The left side wall of a camera drone's front end, 5,000 a year. Positions are (out from the centre plane, forward of the motors' midpoint, up from the floor), in mm. An M2 screw clamps it to the deck at (17.5, 18.1, 27); another rises from the guard at (13.4, 62.5, 17). A nose spacer meets its inner face at (12.2, 79, 16.7). The battery stop screws to its rear end at (12.15, 9.6, 39.6) and pushes forward with 15 N.

On its outer side, given as (forward, up), M2 screws hold a damper holder, 14.2 out, at (26.8, 33.7) and (26.8, 38.3), and, 14.8 out, canopy and antenna mount at (53.4, 38.5); the mount's 2.15 peg enters at (47.2, 35.2). A rubber damper sits at (49.5, 22.5): its 5.6 bulb reaches 13.8 out and moves 1 sideways, and its 3 neck is 1.5 long. A like bulb in the damper holder, at (34.6, 36), reaches as far out and moves as much. So does the camera's pivot screw at (65, 29.5) move, and its 3.7 head reaches 12.4 out.

Threads in three directions and faces at several depths call for milling, from both sides, in 7075-T6. The cross holes are then drilled and tapped in a jig.

The wall is 2 mm thick behind and 3.1 mm in front, where the damper needs it. A pocket 7.6 mm across gives the bulb its 1 mm of movement and leaves a 1.5 mm floor for the neck.

Two screws enter the wall edgewise. One would break out of its inner face, and the other would leave 0.2 mm there. Bosses on that face thicken it to 4.1 mm at the battery stop and 3.9 mm at the front foot, for about 1 mm of metal round each thread. A lug 2.6 mm thick reaches out over the deck for the third.

The stop's 15 N acts 12.6 mm above the deck. Over the 44.4 mm between deck and guard screws that is only 4.3 N at the foot, so two windows lighten the wall. The front one also clears the head of the camera's screw, and the notch in the top edge clears the holder's bulb, so both must stay open.

CAD program (build123d, mm):

```python
"""Side frame left."""

import functools
import math
from build123d import *

PLATE_Z, PLATE_T = 25, 2  # height above the floor
DECK = PLATE_Z + PLATE_T
M2 = 2
M2_CLEAR = 2.2
LUG_SCREW = (17.5, 18.1)
FOOT_SCREW = (13.4, 62.5)
GUARD_TOP = 17
FRAME_X, FRAME_THIN, FRAME_MID, FRAME_THICK, FRAME_CHAMFER, FRAME_TOP = 12.2, 2, 2.6, 3.1, 0.6, 43
NOSE = (79, 16.7)
NOSE_R = 3.8
FRAME = [(9.6, 36.6), (14.2, 36.6, 1.5), (14.2, 25, 2), (17, 22, 2), (36, 22, 3), (43, GUARD_TOP, 2), (76.5, GUARD_TOP), (79, 19.5), (74.4, 23.5, 2), (72.8, 39.5, 2),
         (61, FRAME_TOP, 3), (49.3, FRAME_TOP, 1), (47, 37.3, 1.5), (41, 37.3, 1), (39.4, 31, 2), (29.8, 31, 2), (29, 40.6, 1), (21.7, 40.6, 2), (16.4, FRAME_TOP, 2), (9.6, FRAME_TOP)]
FRAME_CREST = [(30, GUARD_TOP), *FRAME[6:11], (30, FRAME_TOP)]  # the chamfered edge
FRAME_WINDOWS = [[(56.5, 24, 1.5), (70.6, 24, 1.5), (69.6, 36.6, 1.5), (61, 39, 2), (56.5, 33, 2)], [(23, 24.6, 1.5), (40, 24.6, 1.5), (44.5, 28.4, 1.55), (23, 28.4, 1.5)]]
FRAME_STEP_Y, FRAME_SEAT = 43.5, [(40, 33.5), (59.6, 33.5, 1.5), (59.6, 48), (40, 48)]
FRAME_NECK = [(71.8, 10), (86, 10), (86, 23), (71.8, 23, 1.6)]
HORN_BOSS, HORN_BOSS_X = [(9.6, 36.6), (13, 36.6), (14.9, 37.9), (14.9, FRAME_TOP), (9.6, FRAME_TOP)], 10.1
FOOT_BOSS, FOOT_BOSS_X = [(59.8, GUARD_TOP), (65.2, GUARD_TOP), (65.2, 24), (59.8, 24)], 11.4
LUG_W, LUG_R, LUG_T, STOP_SCREW, CANOPY_SCREW = 4.8, 2, 2.6, (12.15, 39.6), (53.4, 38.5)
DAMPER_D = 5.6
DAMPER_L = 4
DAMPER_NECK = 3
FLOAT = 1
DAMPER_X = 11.8
TOP_DAMPER = (34.6, 36)
FRONT_DAMPER = (49.5, 22.5)
HOLDER_SCREW_Y = 26.8
HOLDER_SCREWS = 4.6
HOLDER_HOLES = [(HOLDER_SCREW_Y, TOP_DAMPER[1] + s * HOLDER_SCREWS / 2) for s in (1, -1)]
STOP_TAP_L = 3.7
MOUNT_PEG = (47.2, 35.2)


def closed(runs):
    """The face inside runs of one point (a corner) or three (an arc), joined by straight lines."""
    edges = []
    for run, following in zip(runs, runs[1:] + runs[:1]):
        if len(run) == 3:
            edges.append(Edge.make_three_point_arc(*run))
        if (following[0] - run[-1]).length > 1e-6:
            edges.append(Edge.make_line(run[-1], following[0]))
    return Face(Wire(edges))


def outline(corners):
    """The face inside corners (u, v) or (u, v, radius)."""
    if sum(a[0] * b[1] - a[1] * b[0] for a, b in zip(corners, corners[1:] + corners[:1])) < 0:
        corners = corners[::-1]
    points, runs = [Vector(*c[:2]) for c in corners], []
    for k, (p, corner) in enumerate(zip(points, corners)):
        if len(corner) < 3:
            runs.append((p,))
            continue
        a, b = (points[k - 1] - p).normalized(), (points[(k + 1) % len(points)] - p).normalized()
        half, r = math.radians(a.get_angle(b)) / 2, corner[2]
        runs.append((p + a * (r / math.tan(half)), p + (a + b).normalized() * (r / math.sin(half) - r), p + b * (r / math.tan(half))))
    return closed(runs)


def oblong(u, v):
    """The rectangle between two values of u and two of v."""
    return outline([(u[0], v[0]), (u[1], v[0]), (u[1], v[1]), (u[0], v[1])])


def level(z):
    """The plane of (x, y) at height z."""
    return Plane.XY.offset(z)


def side(x):
    """The plane of (y, z) at x."""
    return Plane.YZ.offset(x)


def front(y):
    """The plane of (x, z) at y; it faces the tail."""
    return Plane.XZ.offset(-y)


def spin(section):
    """The section (radius, z) of a turned shape."""
    return Plane.XZ * outline(section)


UP = (Align.CENTER, Align.CENTER, Align.MIN)
DOWN = (Align.CENTER, Align.CENTER, Align.MAX)


def frame_plan():
    """The side frame from the side, without its nose eye."""
    with BuildSketch() as plan:
        add(outline(FRAME))
        for window in FRAME_WINDOWS:
            add(outline(window), mode=Mode.SUBTRACT)
    return plan.sketch.face()


@functools.cache
def make_side_frame_right():
    """Stands on the guard in front and on the deck behind, and carries dampers, canopy and battery stop."""
    x, c, lug_y = FRAME_X, FRAME_CHAMFER, LUG_SCREW[1]
    with BuildPart() as frame:
        extrude(side(x) * frame_plan(), amount=FRAME_THICK - c)
        with BuildPart(mode=Mode.PRIVATE) as crest:
            extrude(side(x + FRAME_THICK - c) * outline(FRAME_CREST), amount=c, taper=45)
            extrude(side(x) * frame_plan(), amount=FRAME_THICK, mode=Mode.INTERSECT)
        add(crest.part)
        extrude(side(x + FRAME_THIN) * oblong((0, FRAME_STEP_Y), (10, 50)), amount=2, mode=Mode.SUBTRACT)
        extrude(side(x + FRAME_MID) * outline(FRAME_SEAT), amount=2, mode=Mode.SUBTRACT)
        extrude(side(x + FRAME_THIN) * outline(FRAME_NECK), amount=2, mode=Mode.SUBTRACT)
        with Locations(side(x).location * Pos(*NOSE)):
            with BuildPart(mode=Mode.PRIVATE) as eye:
                revolve(spin([(0, 0), (NOSE_R, 0), (NOSE_R, FRAME_MID - c), (NOSE_R - c, FRAME_MID), (0, FRAME_MID)]), Axis.Z)
            add(eye.part)
        extrude(side(HORN_BOSS_X) * outline(HORN_BOSS), amount=x - HORN_BOSS_X)
        extrude(side(FOOT_BOSS_X) * outline(FOOT_BOSS), amount=x - FOOT_BOSS_X)
        tip, r = LUG_SCREW[0] + LUG_W / 2, LUG_W / 2
        extrude(level(DECK) * outline([(x + 1, lug_y - r), (tip, lug_y - r, LUG_R), (tip, lug_y + r, LUG_R), (x + 1, lug_y + r)]), amount=LUG_T)
        with BuildSketch(side(x)):
            with Locations(FRONT_DAMPER):
                Circle(DAMPER_D / 2 + FLOAT)
        extrude(amount=DAMPER_X + DAMPER_L / 2 - x, mode=Mode.SUBTRACT)
        with BuildSketch(side(x)):
            with Locations(FRONT_DAMPER):
                Circle(DAMPER_NECK / 2)
            with Locations(NOSE, MOUNT_PEG):
                Circle(M2_CLEAR / 2)
            with Locations(CANOPY_SCREW, *HOLDER_HOLES):
                Circle(M2 / 2)
        extrude(amount=FRAME_THICK, mode=Mode.SUBTRACT)
        with Locations((*LUG_SCREW, DECK)):
            Cylinder(M2_CLEAR / 2, LUG_T, align=UP, mode=Mode.SUBTRACT)
        with Locations((*FOOT_SCREW, GUARD_TOP)):
            Cylinder(M2 / 2, FOOT_BOSS[2][1] - GUARD_TOP, align=UP, mode=Mode.SUBTRACT)
        with Locations(front(FRAME[0][0]).location * Pos(*STOP_SCREW)):
            Cylinder(M2 / 2, STOP_TAP_L, align=DOWN, mode=Mode.SUBTRACT)
    return frame.part


shape = make_side_frame_right()

with BuildPart() as piece:
    add(shape.mirror(Plane.YZ))

result = piece.part
```
